- Earth contact of a 15 A, 230 V wall plug to AS/NZS 3112.
- Datum: the plug's front face.
- In front: a blade 9 mm wide, 1.6 mm thick and 20 mm long. The power pins are 17 mm long; earth must connect first.
- Behind: a glass-filled PBT faceplate is moulded round the pin and grips it to 5.3 mm behind the face. A 2.5 mm² copper core is then welded on, and hard TPU is injected over the joint. That TPU ends about 17.5 mm behind the face at the pin's outer edge.
- Loads: at worst a 100 N pull along the pin, and the push into stiff socket contacts many times over.
- It carries no current in normal use, but must carry a fault as well as its core does.
- Sheltered socket, -10 to 40 °C. One per plug, 30,000 a year.

The standard settles the blade, so the work lies in its tip and its hidden tail. A flat part in this number is blanked from 1.6 mm brass strip, which gives the thickness without machining. Nickel plating keeps the contact faces from tarnishing.

Both faces are bevelled at the tip by 0.4 mm over 1.5 mm, and the corners are rounded 1.6 mm, to ease it into the socket.

The tail runs 12 mm back. That leaves 6.7 mm bare behind the faceplate for the weld.

A 1.5 mm hole, 4.2 mm behind the face, lets the faceplate's plastic run through and lock the pin. At 100 N that plastic sees 100/(2 x 1.77 mm²) = 28 MPa. The hole is about as wide as the strip is thick, which a punch survives.

Beside the hole, (9 - 1.5) x 1.6 = 12 mm² of brass remains. At 28% of copper's conductivity it equals 3.4 mm² of copper, more than the core.

The model, in OpenSCAD:

```openscad
// Earth pin.

$fn = 96;

PIN_T = 1.6;
EARTH_PIN_W = 9;
EARTH_PIN_L = 20;
PIN_TIP = 0.8;
PIN_BEVEL = 15;
PIN_TAIL = -12;
PIN_HOLE = 1.5;
PIN_HOLE_Z = -4.2;
TAIL_R = 0.8;
TIP_R = 1.6;
eps = 0.01;

// Face of a wall pin, x across and y along its length.
module pin_outline(width, length) {
    hull()
        for (side = [-1, 1]) {
            translate([side * (width / 2 - TAIL_R), PIN_TAIL + TAIL_R])
                circle(r = TAIL_R);
            translate([side * (width / 2 - TIP_R), length - TIP_R])
                circle(r = TIP_R);
        }
}

// Edge view of a wall pin: its thickness, bevelled on both sides at the tip.
module pin_profile(length) {
    bevel_l = (PIN_T - PIN_TIP) / 2 / tan(PIN_BEVEL);
    top = PIN_TIP / 2 - eps * tan(PIN_BEVEL);
    polygon([
        [-PIN_T / 2, PIN_TAIL - eps],
        [PIN_T / 2, PIN_TAIL - eps],
        [PIN_T / 2, length - bevel_l],
        [top, length + eps],
        [-top, length + eps],
        [-PIN_T / 2, length - bevel_l]
    ]);
}

intersection() {
    rotate([90, 0, 0])
        linear_extrude(height = PIN_T + 2, center = true)
            difference() {
                pin_outline(EARTH_PIN_W, EARTH_PIN_L);
                translate([0, PIN_HOLE_Z])
                    circle(d = PIN_HOLE);
            }
    rotate([90, 0, 90])
        linear_extrude(height = EARTH_PIN_W + 2, center = true)
            pin_profile(EARTH_PIN_L);
}
```
